We need the fixed internal gear of a small 9:1 planetary stage, 20 a year. Take z = 0 at the face of the first output bearing. The second bearing's face is at z 8.6, and the gear fills the space between their outer rings, which are 50 mm across.

It meshes with three 42-tooth planets: module 0.5, 20° pressure angle, profile shift -0.3, orbit radius 13.5 mm, teeth from z 0.55 to 8.05. The sun has 12 teeth. The gear slides over the planets with its z = 0 end leading.

It sits in an aluminium holder with a 55 mm bore. The holder's flange, z -2 to 2 and 71 mm across, may be cut to take the torque, clear of six M2.5 screws on a 65 mm circle (0°, 60° and so on) and a dowel at 90°. A flat trims the flange 33 mm from the axis at 270°.

The gear's reaction is 26.7 N m at peak. It runs in grease. The shop has no gear shaper or wire cutter.

The tooth count follows from the mesh: 12 + 2 x 42 = 96. With no shaper or wire cutter, the teeth are broached. I use toughened 42CrMo4 and don't harden it afterwards, so no quench can distort a thin ring.

The blank is turned, with a light press fit in the 55 mm bore and 3 mm of steel outside the tooth roots. I don't trust that press fit with 26.7 N m. Three lugs, 6 mm wide, are milled at the z = 0 end and reach to radius 33 mm. They stand at 30°, 150° and 270°, between the screws and clear of the dowel.

Each lug takes 26.7 / (3 x 0.031) = 287 N. On 2 x 3.9 mm of flank that is 37 MPa, which the aluminium holder bears easily. Radii of 1.6 mm ease the lug roots. The tooth ends are chamfered by 0.5 mm at z = 0, where the planets enter.

CAD program (CadQuery, mm):

```python
"""Ring gear. The first output bearing's face, z = 0 in the brief, lies at z = 4 here."""

from math import acos, cos, degrees, hypot, radians, sin, tan
import cadquery as cq

PRESS = 0.02
MODULE = 0.5
RING_TEETH = 96
SHIFT = 0.3
BACKLASH = 0.03
TOOTH_LEAD = 0.5
GEAR_Z0, GEAR_Z1 = 4, 12.6  # the room between the two carrier bearings
RING_D, RING_RELIEF_D, LUG_R, LUG_W, LUG_Z, LUG_ROOT, LUG_ANGLES = 55, 54.6, 33, 6, 6, 1.6, (30, 150, 270)
LUG_FILLET = 0.8


def polar(r, angle):
    return r * cos(radians(angle)), r * sin(radians(angle))


def gear_curves(teeth, shift, root, tip, thinned):
    """Three points on each arc round an involute wheel with a tooth on +X."""
    pitch_r = MODULE * teeth / 2
    base = pitch_r * cos(radians(20))
    inv = lambda a: tan(a) - a
    half = lambda r: degrees((MODULE * (radians(90) + 2 * shift * tan(radians(20))) - thinned) / (2 * pitch_r) + inv(radians(20)) - inv(acos(base / r)))
    flank = [(r, half(r)) for r in (root, root + 0.4 * (tip - root), tip)]
    rising = [(r, -a) for r, a in flank]
    falling = flank[::-1]
    tooth = [rising, [(tip, -half(tip)), (tip, 0), (tip, half(tip))], falling, [(root, half(root)), (root, 180 / teeth), (root, 360 / teeth - half(root))]]
    return [[polar(r, a + 360 * k / teeth) for r, a in curve] for k in range(teeth) for curve in tooth]


RING_TIP_R = MODULE * (RING_TEETH / 2 - 1 - SHIFT)
RING_CURVES = gear_curves(RING_TEETH, -SHIFT, RING_TIP_R, RING_TIP_R + 2.25 * MODULE, -BACKLASH)


def toothed(curves, z, height):
    wheel = cq.Workplane("XY", origin=(0, 0, z)).moveTo(*curves[0][0])
    for _, b, c in curves:
        wheel = wheel.threePointArc(b, c)
    return wheel.close().extrude(height)


base_plane = cq.Workplane("XY", origin=(0, 0, GEAR_Z0))

ring = (
    base_plane.circle(LUG_R).extrude(LUG_Z - GEAR_Z0)
    .faces(">Z").workplane().circle((RING_D + PRESS) / 2).extrude(GEAR_Z1 - LUG_Z)
    .edges(cq.selectors.RadiusNthSelector(0)).edges("<Z").fillet(LUG_FILLET)
    .faces(">Z").edges().chamfer(0.5)
)

# three lugs on the relieved ring, with rounded roots
lug_height = LUG_Z + LUG_FILLET - GEAR_Z0
lugs = (
    base_plane.circle(RING_RELIEF_D / 2).extrude(lug_height)
    .union(base_plane.polarArray(LUG_R, 0, 360, len(LUG_ANGLES)).rect(LUG_R, LUG_W).extrude(lug_height))
    .edges("|Z").filter(lambda e: hypot(e.Center().x, e.Center().y) < LUG_R).fillet(LUG_ROOT)
    .rotate((0, 0, 0), (0, 0, 1), LUG_ANGLES[0])
)
ring = ring.cut(base_plane.circle(LUG_R + 1).extrude(lug_height).cut(lugs))

# the teeth and their lead-in
ring = ring.cut(toothed(RING_CURVES, GEAR_Z0, GEAR_Z1 - GEAR_Z0))
lead_r = RING_TIP_R + TOOTH_LEAD
ring = ring.cut(cq.Workplane(obj=cq.Solid.makeCone(lead_r, 0, lead_r, cq.Vector(0, 0, GEAR_Z0))))

result = ring
```
